- Housing of two pumps that drive a pool cleaner by opposed jets along ±X. Datum: plan centre, seating face on the shell, z up, mm.
- Shell: four 3.5 tapping screws from below at (±48,±48), z 0. Its well wall stands 75 out at z 0 and 86 at z 14.
- A sealed box hangs below on 3.5 screws driven from above at (42,32), (-42,-32), (-6,44), (6,-44); faces at z -3.
- Shafts Ø5 at (32,-14) and (-32,14). Impellers Ø40, z 17 to 26, clockwise from above, drawing from below.
- Flat pump cover at z 34: 2.9 tapping screws at ±(20,32), ±(30,-52). Cap screws pass upward at (0,±60).
- Outlet flaps 36.7 wide, hanging 21.3 from Ø2 x 41.6 pins at x ±82, z 37.5; they open 80°.
- Each pump: 80 l/min, 0.05 bar, about 3 N of thrust.
- No 6 mm rod may reach an impeller through an outlet.
- All spaces must flood and drain. 30,000 a year.

Volutes, ducts, guards and hinges have to line up, so they are one ABS moulding. The mould parts just above the outlets' floors, and slides form both ducts and the pin holes.

Each volute has 1.8 mm walls on a 2.5 mm floor and leads into a duct of 34.8 x 17.4 mm. At 80 l/min the water leaves at 2.2 m/s, which gives 1.33 x 2.2 = 2.9 N. Five fins cross each duct. Their slots are 4.7 mm wide at the noses, so a 6 mm rod stops there.

The intake below each impeller is 32 mm across, with five spokes round the shaft hole. The floor lies 1 mm under the vanes.

The pins sit in cheeks about 2 mm thick, 37.4 mm apart, with room for the flaps to swing. Four 5 mm holes flood and drain the space round the volutes, and two grooves inside the rim let its air out.

The gutter between the pod and the shell's well wall is about 5 mm wide at its foot and 12 mm deep. A closed wall would keep about 50 ml in it when the cleaner is lifted out, so the foot of the wall has four notches, 6 mm wide and 2 mm high, where it crosses the X and Y axes. They lead the water into the opening in the well's floor, whose edge lies 65.5 mm out there, and they draw with the lower mould half. A running pump also draws some pool water in through them, past the cleaner's filter. Even with the pump's full 0.05 bar across them that is 48 mm² x 3.2 m/s x 0.6 = 5.5 l/min, 7% of its flow.

The model, in build123d:

```python
"""Pod. X and Y are the brief's, but z counts from the pool floor: the brief's z 0 is z = 125 here."""

from functools import cache
from math import atan2, copysign, cos, radians, tan
from build123d import *

WALL = 2.5  # shell and pod
RIB_DRAFT = 0.6  # ribs, bosses and bores
ENDS = (0, 180)  # directions of outlets and pumps
PILOT_SMALL, CLEAR_SMALL, BOSS_SMALL = 2.4, 3.2, 6  # tapping screw 2.9
PILOT_LARGE, CLEAR_LARGE, BOSS_LARGE = 2.8, 3.9, 7  # tapping screw 3.5
WELL_FLOOR = 125
POD = [(73, 0, 170), (62, 62, 46), (0, 73, 170)]
POD_FLOOR, POD_PARTING, DUCT_ROOF, POD_RIM = 138.5, 142, 159, 163.5
OUTLET_END, OUTLET_W, OUTLET_TOP, BRIDGE_END = 85.5, 42, 165.5, 74
DUCT_W, FLAP_ROOM, FLAP_SEAT = 35, 37.4, 81
FLAP_X = 82
FLAP_Z = 162.5
FLAP_PIN = 2
FLAP_KNUCKLE = 4.6
FLAP_PIN_L = 41.6
DUCT_FROM, GUARD_FINS, GUARD_T = 64, 5, 1.4  # slots of 4.7 keep a child's finger out of each duct
POD_DRAINS, POD_DRAIN_D = [(22, 52), (-22, -52), (58, -34), (-58, 34)], 5  # flood and drain the room round the volutes
POD_VENT_W, POD_VENT_WALL, POD_VENT_FOOT = 12, 1.8, 153  # two grooves inside the rim let its air out
POD_NOTCH_W, POD_NOTCH_H = 6, 2  # four notches in the wall's foot drain the gutter between pod and shell
PUMP_X = 32
PUMP_Y = -14
EYE_D = 32
VOLUTE = [(72, 17.5, 0), (3, 17.5, 30), (3, -41, 27.5), (56.5, -41, 20), (56.5, -17.5, 0.6), (72, -17.5, 0)]
VOLUTE_WALL = 1.8
POD_SCREW = 48  # shell to pod, on the diagonals
HANGERS, HANGER_Z = [(42, 32), (-42, -32), (-6, 44), (6, -44)], 122  # pod to sealed box
PUMP_SCREWS = [(20, 32), (-20, -32), (30, -52), (-30, 52)]
CAP_SCREWS = [(0, 60), (0, -60)]
SHAFT_D = 5
PIN_NECK = 0.3  # a hinge pin is so much thicker under its head, where it is pressed in


def half(corners):
    """The whole outline from its half on +Y."""
    return corners + [(x, -y, r) for x, y, r in reversed(corners) if y]


def quarter(corners):
    """The whole outline from its first quarter."""
    return half(corners + [(-x, y, r) for x, y, r in reversed(corners) if x])


def oblong(length, width, radius=0, x=0, y=0):
    return [(x + a * length / 2, y + b * width / 2, radius) for a, b in ((1, 1), (-1, 1), (-1, -1), (1, -1))]


def outline(corners, z=0, grow=0):
    """Lines and tangent arcs through the corners at height z, moved outward by grow."""
    if sum(a[0] * b[1] - a[1] * b[0] for a, b in zip(corners, corners[1:] + corners[:1])) < 0:
        corners = corners[::-1]
    points, bends = [Vector(x, y, z) for x, y, _ in corners], []
    for k, (here, (_, _, radius)) in enumerate(zip(points, corners)):
        a, b = (here - points[k - 1]).normalized(), (points[(k + 1) % len(points)] - here).normalized()
        turn = atan2(a.cross(b).Z, a.dot(b))
        side, out = copysign(1, turn), Vector(a.Y + b.Y, -a.X - b.X).normalized()
        tip = here + out * (grow / cos(turn / 2))
        radius = radius and max(radius + side * grow, 0.3)
        run = radius * tan(abs(turn) / 2)
        bends.append((tip - a * run, tip - out * (side * radius * (1 / cos(turn / 2) - 1)), tip + b * run, radius))
    edges = []
    for (start, middle, end, radius), after in zip(bends, bends[1:] + bends[:1]):
        if radius:
            edges.append(Edge.make_three_point_arc(start, middle, end))
        edges.append(Edge.make_line(end, after[0]))
    return Wire(edges)


def prism(corners, z0, z1, draft=0, grow=0):
    """The outline, grown, at z0, drawn to z1. A positive draft narrows it on the way."""
    if not draft:
        return Solid.extrude(Face(outline(corners, z0, grow)), (0, 0, z1 - z0))
    return Solid.make_loft([outline(corners, z0, grow), outline(corners, z1, grow - abs(z1 - z0) * tan(radians(draft)))], ruled=True)


def post(x, y, z0, z1, d, draft=-RIB_DRAFT):
    """A boss or bore of diameter d at z0, drawn to z1. A positive draft narrows it on the way."""
    plane, high = Plane((x, y, z0), x_dir=(1, 0, 0), z_dir=(0, 0, copysign(1, z1 - z0))), abs(z1 - z0)
    return Solid.make_cone(d / 2, d / 2 - high * tan(radians(draft)), high, plane) if draft else Solid.make_cylinder(d / 2, high, plane)


def cored(x, y, mouth, floor, d):
    """A blind hole of diameter d at its mouth, as a core pin leaves it."""
    return post(x, y, mouth, floor, d, RIB_DRAFT)


def tall_boss_holes(x, y, top, foot):
    """The pilot hole of a tall boss, and the hole that cores the rest of it from below."""
    return [cored(x, y, top + 1.5, top - 11.7, PILOT_SMALL), cored(x, y, foot - 1, top - 13.4, 3.4)]


def turned(shape, angles):
    return [Rot(0, 0, a) * shape for a in angles]


def across(profile, width, draft=0, grow=0):
    """A profile in X and Z, drawn to both sides along Y, with draft from the middle."""
    lean = width / 2 * tan(radians(draft))
    if not draft:
        return Plane.XZ * prism(profile, -width / 2, width / 2, 0, grow)
    return Plane.XZ * Solid.make_loft([outline(profile, y, grow - g) for y, g in ((-width / 2, lean), (0, 0), (width / 2, lean))], ruled=True)


def revolved(profile):
    """A profile of corners (r, z, radius), turned about Z."""
    return Solid.revolve(Face(Plane.XZ * outline(profile)), 360, Axis.Z)


def seat_ring():
    """Stands on z = 0, and leads the end of a large boss to its seat."""
    r = BOSS_LARGE / 2 + 0.15
    return revolved([(r, -0.5, 0), (r + 1.7, -0.5, 0), (r + 1.6, 2, 0), (r + 0.6, 2, 0), (r, 1.4, 0)])


def pin_hole(d, length, reach):
    """For a hinge pin along Y, with its head at +Y: a lead-in and a press fit in the near lug, a slip fit in the far one."""
    near, far, mouth = (d + PIN_NECK - 0.04) / 2, d / 2 + 0.05, length / 2
    return Rot(-90, 0, 0) * revolved([(0, -mouth - 2, 0), (far, -mouth - 2, 0), (far, 0, 0), (near, 0, 0), (near, mouth - 0.3, 0), (near + 0.3, mouth + 0.1, 0), (near + 0.3, reach, 0), (0, reach, 0)])


POD_SCREWS = [(sx * POD_SCREW, sy * POD_SCREW) for sy in (-1, 1) for sx in (-1, 1)]
POD_DECK = POD_FLOOR + WALL
GUARD_YS = [(k - (GUARD_FINS - 1) / 2) * (DUCT_W + GUARD_T) / (GUARD_FINS + 1) for k in range(GUARD_FINS)]


def pod_drum(inset, z0, z1):
    """The pod's wall, widest at the parting line."""
    lean = tan(radians(RIB_DRAFT))
    return Solid.make_loft([outline(quarter(POD), z, -inset - abs(z - POD_PARTING) * lean) for z in (z0, POD_PARTING, z1)], ruled=True)


def duct(end=OUTLET_END + 1):
    """The passage of the +X outlet, and the room for its flap."""
    section = oblong(DUCT_W, DUCT_ROOF - POD_DECK - 0.4, 0.8, 0, (DUCT_ROOF + POD_DECK) / 2)
    room = oblong(FLAP_ROOM, 30, 1.5, 0, POD_DECK + 15 - 0.2)
    return (Plane.YZ * prism(section, DUCT_FROM, end, -RIB_DRAFT, -0.1)).fuse(Plane.YZ * prism(room, FLAP_SEAT, end, -RIB_DRAFT))


def guard_fin(y):
    """Thins toward the outlet, and its nose leans back."""
    rows = [[(nose, y + GUARD_T / 2, 0), (nose, y - GUARD_T / 2, 0), (FLAP_SEAT - 1, y - GUARD_T / 2 + 0.2, 0), (FLAP_SEAT - 1, y + GUARD_T / 2 - 0.2, 0)] for nose in (DUCT_FROM - 0.3, DUCT_FROM)]
    return Solid.make_loft([outline(row, z) for row, z in zip(rows, (POD_DECK - 1, DUCT_ROOF))], ruled=True)


@cache
def make_pod():
    with BuildPart() as outlet:
        shape = oblong(OUTLET_END - 67, OUTLET_W, 1, (OUTLET_END + 67) / 2)
        add([prism(shape, POD_PARTING, OUTLET_TOP, RIB_DRAFT), prism(shape, POD_PARTING, POD_FLOOR, 8)])
        add(Plane.YZ * prism(oblong(OUTLET_W + 1, 40, 4.5, 0, POD_FLOOR + 20), 60, OUTLET_END + 1), mode=Mode.INTERSECT)
        add(across([(60, 130, 0), (OUTLET_END + 0.1, 130, 0), (OUTLET_END + 0.1, OUTLET_TOP + 0.1, 3.2), (60, OUTLET_TOP + 0.1, 0)], 2 * OUTLET_W), mode=Mode.INTERSECT)  # the cheeks are rounded about the pin
        add(prism(oblong(40, 50, 0, BRIDGE_END - 20), POD_RIM, 174), mode=Mode.SUBTRACT)
        add(prism(oblong(30, FLAP_ROOM, 0, BRIDGE_END + 15), DUCT_ROOF + 2.2, 174, -RIB_DRAFT), mode=Mode.SUBTRACT)
        add(prism(oblong(20, FLAP_ROOM, 0, FLAP_X - FLAP_KNUCKLE / 2 - 0.4 + 10), DUCT_ROOF + 0.8, 174), mode=Mode.SUBTRACT)
    with BuildPart() as volutes:
        add(turned(prism(VOLUTE, DUCT_ROOF, POD_DECK - 1, -RIB_DRAFT, VOLUTE_WALL), ENDS))
        add(turned(prism(VOLUTE, DUCT_ROOF, POD_DECK - 1, RIB_DRAFT), ENDS), mode=Mode.SUBTRACT)
        add(prism(quarter(POD), POD_FLOOR, POD_RIM, 0, -WALL / 2), mode=Mode.INTERSECT)
    with BuildPart() as eye:  # intake guard
        with BuildSketch(Plane.XY.offset(POD_FLOOR - 2)):
            Circle(EYE_D / 2)
            Circle(SHAFT_D / 2 + 3, mode=Mode.SUBTRACT)
            with PolarLocations(EYE_D / 4, 5):
                Rectangle(EYE_D / 2 + 1, 1.6, mode=Mode.SUBTRACT)
            Circle(SHAFT_D / 2 + 1)
        extrude(amount=WALL + 3)
    with BuildPart() as vent:
        add(prism(quarter(POD), POD_VENT_FOOT, POD_RIM + 1, -RIB_DRAFT, -POD_VENT_WALL))
        add(prism(oblong(POD_VENT_W, 10, 0, 0, CAP_SCREWS[0][1] + 11), POD_VENT_FOOT - 1, POD_RIM + 2, -RIB_DRAFT), mode=Mode.INTERSECT)
    with BuildPart() as pod:
        add(pod_drum(0, WELL_FLOOR, POD_RIM))
        add(turned(outlet.part, ENDS))
        add(prism(quarter(POD), POD_DECK, POD_RIM + 5, -RIB_DRAFT, -WALL - 0.4), mode=Mode.SUBTRACT)
        add(prism(quarter(POD), POD_FLOOR, WELL_FLOOR - 1, -RIB_DRAFT, -WALL - 0.2), mode=Mode.SUBTRACT)
        add(volutes.part)
        add([post(x, y, DUCT_ROOF, POD_DECK - 1, BOSS_SMALL) for x, y in PUMP_SCREWS] + [post(x, y, DUCT_ROOF, POD_DECK - 1, 10.6) for x, y in CAP_SCREWS])
        add([post(x, y, WELL_FLOOR, POD_FLOOR + 1, BOSS_LARGE) for x, y in POD_SCREWS] + [post(x, y, HANGER_Z, POD_FLOOR + 1, 12) for x, y in HANGERS])
        add([Pos(x, y, HANGER_Z) * Rot(180, 0, 0) * seat_ring() for x, y in HANGERS])
        add(turned(duct(), ENDS) + turned(Pos(PUMP_X, PUMP_Y) * eye.part, ENDS) + turned(vent.part, ENDS), mode=Mode.SUBTRACT)
        add([fin for y in GUARD_YS for fin in turned(guard_fin(y), ENDS)])
        wells = [post(x, y, HANGER_Z + WALL, POD_DECK + 1, 8) for x, y in HANGERS] + [post(x, y, DUCT_ROOF - WALL, POD_FLOOR - 1, 6.8) for x, y in CAP_SCREWS]
        add(wells, mode=Mode.SUBTRACT)
        holes = [cored(x, y, WELL_FLOOR, POD_FLOOR, PILOT_LARGE) for x, y in POD_SCREWS] + [hole for x, y in PUMP_SCREWS for hole in tall_boss_holes(x, y, DUCT_ROOF, POD_FLOOR)]
        holes += [post(x, y, HANGER_Z - 1, HANGER_Z + 4, CLEAR_LARGE, 0) for x, y in HANGERS] + [post(x, y, DUCT_ROOF - 4, DUCT_ROOF + 1, CLEAR_SMALL, 0) for x, y in CAP_SCREWS]
        holes += [post(x, y, POD_FLOOR - 1, POD_DECK + 1, POD_DRAIN_D, 0) for x, y in POD_DRAINS]
        holes += turned(prism(oblong(20, POD_NOTCH_W, 0, POD[0][0]), WELL_FLOOR - 1, WELL_FLOOR + POD_NOTCH_H, RIB_DRAFT), range(0, 360, 90))
        holes += turned(Pos(FLAP_X, 0, FLAP_Z) * pin_hole(FLAP_PIN, FLAP_PIN_L, OUTLET_W), ENDS)
        add(holes, mode=Mode.SUBTRACT)
    return pod.part


result = make_pod()
```
